Five cables rise through the main axis of a welding robot. A clamp on the turret grips them in a rubber insert, so that they turn with the turret. This part closes the clamp and squeezes the insert.

All positions are from the cables' centre line.
- Clamp body: flat top, 58 x 88 mm, with two 5.5 mm screw ways 38 mm either side of centre along its length.
- Insert: 48 mm across, standing 2 mm proud of the body; it must be pressed flush.
- Cables: all within a 35 mm circle. They must not touch a metal edge.
- A motor's side stands 30.5 mm from the centre, beside the body's long edge.
- Workshop air with welding fume and dust.
- 300 a year.

The job is to push a rubber insert down by 2 mm and let the cables out, so a flat plate will do. It is laser-cut from 3 mm S235, tumbled so that no burr meets a cable, and zinc-plated against rust.

The outline repeats the clamp body, 58 x 88 mm with 8 mm corners. That leaves 1.5 mm to the motor.

The opening is the size to choose. At 42 mm it covers a 3 mm rim of the 48 mm insert all round, enough to press it flush. It also stays 3.5 mm clear of the 35 mm cable circle. Two 5.5 mm holes, 76 mm apart, take M5 screws that go on through the body. Tightened until the plate meets the body, they always give the same 2 mm of squeeze, without a torque setting.

The part in OpenSCAD (millimetres):

```openscad
// Cable clamp lid.

$fn = 96;

CLEAR = 5.5;  // M5 clearance hole
CLAMP = [58, 88];
CLAMP_CORNER = 8;
CLAMP_POINTS = [[0, 38], [0, -38]];
CLAMP_LID_T = 3;
CLAMP_MOUTH = 42;

// A rounded rectangle, centred on the origin.
module rounded_rectangle(size, radius) {
    offset(r = radius)
        square([size[0] - 2 * radius, size[1] - 2 * radius], center = true);
}

linear_extrude(height = CLAMP_LID_T)
    difference() {
        rounded_rectangle(CLAMP, CLAMP_CORNER);
        circle(d = CLAMP_MOUTH);
        for (p = CLAMP_POINTS)
            translate(p)
                circle(d = CLEAR);
    }
```
